This part joins a flat tool bar to the lower end of a robot's tool shaft. Datum: the bar's upper face, z = 0, on the shaft's axis, with x along the bar.
- Bar: 36 mm wide, with M4 threads at x ±24.
- Shaft: 20 mm h7. It passes through and stands on a shoulder inside the bar, which takes the upward pressing force.
- A flat on the shaft, 9 mm from its axis on the +y side, runs from z 3.5 to z 15.5. It sets the tool's heading.
- Above z 17.5, a collar may come close; stay below it.
- Carry 10 N m of roll torque and the pull of a 5 kg payload, without marking the shaft's round surface.
- Removable with hex keys. Number needed: 1,200 yearly.

A set screw alone would carry the whole 10 N m on one point. I let a split clamp hold the shaft and use an M5 set screw on the flat only to fix the heading.

The base is 62 × 36 × 5 mm, bolted to the bar with two M4 screws. On it stands a 32 × 36 mm block, up to 16 mm high, bored to 20.02 mm. A slit across the front half, just above the base, meets an upright one and forms a T. It frees two jaws, 9 mm high, while the base stays whole and flat on the bar. An M4 screw across the jaws, 14 mm from the axis, closes them.

The set screw enters at z 10, well within the flat's length, on the unslit side.

All of this can be milled from 6061 bar, with the slit last so that the bore is cut in solid metal. Tumbling breaks the edges before anodising. The clamp's grip at 10 N m is still to be tested.

CAD program (OpenSCAD, mm):

```openscad
// Tool hub.

$fn = 96;
eps = 0.01;

LEAD_IN = 0.5;
M4_COARSE = 0.7;
M4_CLEAR = 4.5;

QUILL_D = 20;
BAR_W = 36;
HUB_H = 16;
HUB_L = 62;
HUB_T = 5;
HUB_SET_Z = 10;
// a T-slit frees two jaws that clamp the quill; the set screw on its flat only clocks the tool
HUB_SLIT = 1.5;
JAW_Z = 7;
JAW_SEAT = 16;
JAW_SCREW_Y = -14;

BAR_TAPS_D = 48;  // circle of the screws that hold the hub to the bar
HUB_TAP_D = 5;
HUB_TAP_DEPTH = 10;
JAW_TAP_D = 4;
JAW_TAP_DEPTH = 10.5;

// The face at radius r that looks outward at that angle.
module side(angle, r, z) {
    rotate([0, 0, angle])
        translate([r, 0, z])
            rotate([90, 0, 90])
                children();
}

module oblong(w, h, r) {
    offset(r = r)
        square([w - 2 * r, h - 2 * r], center = true);
}

// A bored seat with a lead-in at its mouth.
module seat(d, mouth) {
    rotate_extrude()
        polygon([
            [0, -eps],
            [d / 2, -eps],
            [d / 2, mouth - LEAD_IN],
            [d / 2 + LEAD_IN + eps, mouth + eps],
            [0, mouth + eps]
        ]);
}

// A hole that enters the face at z = 0 and goes down.
module drill(d, depth) {
    translate([0, 0, -depth])
        cylinder(d = d, h = depth + eps);
}

module blind_tap(d, depth, pitch) {
    drill(d, depth);
    drill(d - pitch, depth + 3 * pitch);
}

module hub_plan() {
    oblong(HUB_L, BAR_W, 8);
}

module jaws_plan() {
    oblong(2 * JAW_SEAT, BAR_W, 1);
}

module jaw_slit() {
    translate([-HUB_L / 2, -BAR_W, JAW_Z - HUB_SLIT])
        cube([HUB_L, BAR_W, HUB_SLIT]);
    translate([-HUB_SLIT / 2, -BAR_W, JAW_Z - HUB_SLIT])
        cube([HUB_SLIT, BAR_W, HUB_H - JAW_Z + HUB_SLIT + eps]);
}

module hub() {
    difference() {
        union() {
            linear_extrude(HUB_T) hub_plan();
            linear_extrude(HUB_H) jaws_plan();
        }

        seat(QUILL_D + 0.02, HUB_H);

        for (x = [-1, 1] * BAR_TAPS_D / 2)
            translate([x, 0, HUB_T])
                drill(M4_CLEAR, HUB_T + eps);

        side(90, BAR_W / 2, HUB_SET_Z)
            drill(HUB_TAP_D, HUB_TAP_DEPTH);

        side(0, JAW_SEAT, (JAW_Z + HUB_H) / 2)
            translate([JAW_SCREW_Y, 0, 0])
                drill(M4_CLEAR, JAW_SEAT);

        side(0, 0, (JAW_Z + HUB_H) / 2)
            translate([JAW_SCREW_Y, 0, 0])
                blind_tap(JAW_TAP_D, JAW_TAP_DEPTH, M4_COARSE);

        jaw_slit();
    }
}

hub();
```
